- Protects cables where they leave the sawn end of an arm tube and flex with every joint movement.
- The tube: aluminium, 18.2 mm inside diameter, sharp-edged as cut.
- Passes two cables side by side, 7 mm and 4.5 mm.
- Nothing may stand out beyond the tube's end, as cables bend away at once.
- No load but the cables' rubbing. Dusty.
- 12 a year.

The cables need a smooth, rounded mouth instead of a cut metal edge. Side by side they measure 11.5 mm, so a 15 mm bore lets them move without pinching.

That leaves a wall of 1.5 mm inside the tube. Both ends of the bore are rounded to 1 mm, which keeps a 0.5 mm flat rim and means the bush can go in either way round. With no flange, it sits flush with the tube's end.

It is 10 mm long, and 18.0 mm outside, 0.2 mm under the tube's bore; the gap takes the adhesive that holds it. Printing in PA12 suits a dozen small pieces a year, and the nylon is kind to cable jackets.

CAD program (CadQuery, mm):

```python
"""Tube bush."""

import cadquery as cq

TUBE_D = 22.225
TUBE_WALL = 2
CABLE_BUSH_L = 10
CABLE_WAY = 13
hole = TUBE_D - 2 * TUBE_WALL
bore = CABLE_WAY + 2

bush = (
    cq.Workplane("XY")
    .circle(hole / 2 - 0.1)
    .circle(bore / 2)
    .extrude(-CABLE_BUSH_L)
    .edges("%CIRCLE")
    .edges(cq.selectors.RadiusNthSelector(0))
    .fillet(1)
)

result = bush
```
